An electric push rod opens and shuts the ice cream valve with up to 500 N, up or down. Its upper eye hangs on an M5 pin between two equal ears on the freezer's front wall. Design the ear.

Datum: the pin's axis. The eye is 15.8 mm wide, and the ears stand 16 mm apart. The wall's front face is 55.5 mm behind the pin. It is stainless sheet of only 1.5 mm, but it is backed in two places: by a horizontal sheet 32 mm above the pin, and by a heavy flange whose top is 200 mm below it. The valve's body is held against the wall's front there, with its top at the same height, so the ear must end above it.

The push rod's gearbox is 40 mm wide. It lies from 25 to 55 mm below the pin and reaches 19 mm behind it.

Ice cream and wash water splash here. Two per kiosk, so 400 a year.

Each ear takes 250 N at 55.5 mm from a wall that would buckle if the load were put in at one spot. So the ear is a tall rib: its rear edge is 224 mm long, from 28 mm above the pin to 196 mm below, and ends within 4 mm of both backed places. There the moment becomes a couple of 250 × 55.5 / 224 = 62 N.

It is cut from 3 mm stainless 304, welded to the wall, with no bends.

- The arm is about 41 mm high where it meets the leg, and sees 250 × 25.5 / (3 × 41² / 6) = 8 MPa.
- The leg narrows from 30 to 12 mm and stays at least 25.5 mm behind the pin, clear of the gearbox.
- The hole is 5.2 mm, a close fit for the pin.
- The nose is rounded to 8 mm, and tumbling breaks all edges, since hands clean here.

The part in FreeCAD (millimetres):

```python
"""Push rod ear."""

import FreeCAD as App
import Part
from FreeCAD import Vector

SKIN = 1.5
HEAVY = 3
CUP_Y = 118
FREEZER_Y = 175
BEATER_Z = 1215
HEAD_SIZE = 130
PUSH_ROD_PIN = 1480

reach, foot = FREEZER_Y - SKIN - CUP_Y, BEATER_Z + HEAD_SIZE / 2 + 4 - PUSH_ROD_PIN
points = [(-12, -12), (reach - 30, -20), (reach - 12, foot), (reach, foot), (reach, 28), (-12, 12)]
plan = Part.makePolygon([Vector(x, y, 0) for x, y in points + points[:1]])
ear = Part.Face(plan).extrude(Vector(0, 0, HEAVY))

# Round the two upright edges at the pin end
corners = [
    e for e in ear.Edges
    if abs(e.CenterOfMass.x + 12) < 0.01 and abs(e.CenterOfMass.z - HEAVY / 2) < 0.01
]
ear = ear.makeFillet(8, corners)
ear = ear.cut(Part.makeCylinder(2.6, HEAVY))

result = ear
Part.show(result)
```
